The foot of a 40 kg robot arm (300 a year, indoors, IP54) stands on a 180 mm square plate, held by four M12 socket screws on a 132 mm square, tightened from above, and two 8 mm dowels 155 mm apart across the front-to-back axis. Measured up from the plate, it carries the first joint's output at 45 mm, on a 0.2 mm diamond-coated friction shim (friction 0.5), with a 56 mm pilot, ten M6 screws from below on an 88 mm circle and a 6 mm dowel on that circle at 162°; the joint above is 136 mm across, and a sleeve of 152 mm with a 145 mm spigot closes the top from 104 to 114 mm, held by three M3 set screws. Two M16 × 1.5 sockets face forward at 22 mm height, 44 mm apart, with cable room behind them, and the arm brings 1,070 N m of torque and about 1,150 N m of tilting moment.

The shape has to turn from a square bolt pattern into a round sleeve, with a floor about a third of the way up. That suits a sand casting in A356, milled at its seats; 300 a year would hardly repay a die.

The outside runs from 170 mm square to 152 mm round. Four scallops let a key reach the M12 heads and leave lugs 11 mm thick under them. At the joint's height about 7 mm of wall remains behind each scallop. Across the diagonal, tilting pulls 1,150 / 0.187 = 6.1 kN on the worst bolt.

The joint bolts to a 13 mm floor, counterbored to 7 mm under the M6 heads. Each screw sees 1,070 / (10 × 0.044) = 2.4 kN of shear, to be carried by friction. On the shim that takes 2.4 / 0.5 = 4.8 kN of clamping a screw, which an M6 of class 8.8 gives with its 9 kN or so; on bare aluminium, at about 0.15, it would take 16 kN, so the shim must not be left out. Below the floor a 140 mm bore, 32 mm high, holds the cable loop. The sockets screw into the thick front wall from spot-faced pads, so they seat flat on a sloping skin.

The model, in CadQuery:

```python
"""Foot."""

import math
import cadquery as cq

J1_HEIGHT = 150  # mounting face to the moving seam of J1
DOWEL_PLAY = 0.2  # on the holes that go over one
LEAD = 0.5  # lead-in chamfer
METRIC = {
    6: dict(clear=6.6, bore=11),
    12: dict(clear=13.5, bore=20),
}
LARGE = dict(face=105, pilot=56, dowel=6, out_screws=dict(m=6, count=10, circle=88))
CAST_FILLET = 3
UPPER_SHOULDER = dict(flange=7)
FOOT_HEIGHT, FOOT_BORE, FOOT_ROOM, FOOT_FLOOR, FOOT_LUG = 114, 140, 142, 13, 13
FOOT_ROWS = [(0, 170, 40), (25, 169, 42), (55, 165, 50), (82, 158, 62), (102, 153, 74), (FOOT_HEIGHT, 152, 75.8)]  # height, across flats, corner radius
SCALLOP, SCALLOP_CIRCLE, SCALLOP_BLEND = 62, 216, 2
BASE_BOLTS, BOLT_SQUARE, BOLT_SEAT = dict(m=12, count=4), 132, 11
BASE_DOWEL, BASE_DOWEL_SPAN = 8, 155
SOCKET_HEIGHT, SOCKET_SPAN, SOCKET_FACE, SOCKET_THREAD, SOCKET_PAD = 22, 44, 83, 16, 25
COLLAR_OD, COLLAR_SPIGOT, COLLAR_DEPTH = 152, 145, 10
SET_SCREW_ANGLES = (70, 190, 310)

FOOT_SEAT = J1_HEIGHT - LARGE["face"]


def foot_skin():
    rows = []
    for z, across, corner in FOOT_ROWS:
        face = cq.Face.makePlane(across, across, (0, 0, z))
        rows.append(face.fillet2D(corner, face.Vertices()).outerWire())
    body = cq.Workplane(obj=cq.Solid.makeLoft(rows))
    scallop = (
        cq.Workplane("XZ")
        .polyline([(0, FOOT_LUG), (SCALLOP / 2 - 2, FOOT_LUG), (SCALLOP / 2, FOOT_HEIGHT + 5), (0, FOOT_HEIGHT + 5)])
        .close()
        .revolve(360, (0, 0), (0, 1))
        .edges("<Z")
        .fillet(2.5)
        .solids()
        .val()
    )
    scallops = (
        cq.Workplane("XY")
        .polarArray(SCALLOP_CIRCLE / 2, 45, 360, BASE_BOLTS["count"])
        .eachpoint(lambda loc: scallop.moved(loc))
    )
    return body.cut(scallops).faces("%CONE").edges("%BSPLINE").fillet(SCALLOP_BLEND)


under, seat = FOOT_SEAT - FOOT_FLOOR, FOOT_HEIGHT - COLLAR_DEPTH - 1
bore, pilot, room, spigot = FOOT_BORE / 2, LARGE["pilot"] / 2, FOOT_ROOM / 2, COLLAR_SPIGOT / 2
inside = (
    cq.Workplane("XZ")
    .moveTo(0, -1)
    .lineTo(bore, -1)
    .lineTo(bore, under - CAST_FILLET)
    .tangentArcPoint((bore - CAST_FILLET, under), relative=False)
    .lineTo(pilot, under)
    .lineTo(pilot, FOOT_SEAT - LEAD)
    .lineTo(pilot + LEAD, FOOT_SEAT)
    .lineTo(room - CAST_FILLET, FOOT_SEAT)
    .tangentArcPoint((room, FOOT_SEAT + CAST_FILLET), relative=False)
    .lineTo(room, seat)
    .lineTo(spigot, seat)
    .lineTo(spigot, FOOT_HEIGHT - LEAD)
    .lineTo(spigot + LEAD, FOOT_HEIGHT)
    .lineTo(0, FOOT_HEIGHT)
    .close()
    .revolve(360, (0, 0), (0, 1))
)
piece = foot_skin().cut(inside)

# joint screws
o = LARGE["out_screws"]
floor = cq.Workplane("XY", origin=(0, 0, under))
places = floor.polarArray(o["circle"] / 2, 0, 360, o["count"])
piece = piece.cut(places.circle(METRIC[o["m"]]["clear"] / 2).extrude(FOOT_FLOOR + 1))
floor = cq.Workplane("XY", origin=(0, 0, under))
places = floor.polarArray(o["circle"] / 2, 0, 360, o["count"])
piece = piece.cut(places.circle(METRIC[o["m"]]["bore"] / 2).extrude(FOOT_FLOOR - UPPER_SHOULDER["flange"]))

# joint dowel
dowel_angle = math.radians(-(180 + 180 / o["count"]))
piece = piece.cut(
    cq.Workplane("XY", origin=(0, 0, under))
    .center(o["circle"] / 2 * math.cos(dowel_angle), o["circle"] / 2 * math.sin(dowel_angle))
    .circle((LARGE["dowel"] + DOWEL_PLAY) / 2)
    .extrude(FOOT_FLOOR + 1)
)

# base bolts
piece = piece.cut(
    cq.Workplane("XY", origin=(0, 0, -1))
    .rarray(BOLT_SQUARE, BOLT_SQUARE, 2, 2)
    .circle(METRIC[BASE_BOLTS["m"]]["clear"] / 2)
    .extrude(FOOT_LUG + 2)
)

# base dowels
dowel = (BASE_DOWEL + DOWEL_PLAY) / 2
dowel_hole = (
    cq.Workplane("XZ")
    .polyline([(0, -1), (dowel, -1), (dowel, 10), (0, 10 + dowel / math.tan(math.radians(70)))])
    .close()
    .revolve(360, (0, 0), (0, 1))
)
for y in (-BASE_DOWEL_SPAN / 2, BASE_DOWEL_SPAN / 2):
    piece = piece.cut(dowel_hole.translate((0, y, 0)))

# bolt seats
piece = piece.cut(
    cq.Workplane("XY", origin=(0, 0, BOLT_SEAT))
    .rarray(BOLT_SQUARE, BOLT_SQUARE, 2, 2)
    .circle(METRIC[BASE_BOLTS["m"]]["bore"] / 2)
    .extrude(FOOT_LUG - BOLT_SEAT + 1)
)

# socket pads and sockets
sockets = [(-SOCKET_SPAN / 2, 0), (SOCKET_SPAN / 2, 0)]
front = cq.Workplane("YZ", origin=(SOCKET_FACE, 0, SOCKET_HEIGHT))
piece = piece.cut(front.pushPoints(sockets).circle(SOCKET_PAD / 2).extrude(4))
front = cq.Workplane("YZ", origin=(SOCKET_FACE - 21, 0, SOCKET_HEIGHT))
piece = piece.cut(front.pushPoints(sockets).circle(SOCKET_THREAD / 2).extrude(22))

# sleeve screws
sleeve_screw = (
    cq.Workplane("YZ", origin=(COLLAR_SPIGOT / 2 - 1, 0, FOOT_HEIGHT - COLLAR_DEPTH / 2))
    .circle(3 / 2)
    .extrude((COLLAR_OD - COLLAR_SPIGOT) / 2 + 2)
)
for angle in SET_SCREW_ANGLES:
    piece = piece.cut(sleeve_screw.rotate((0, 0, 0), (0, 0, 1), angle))

result = piece
```
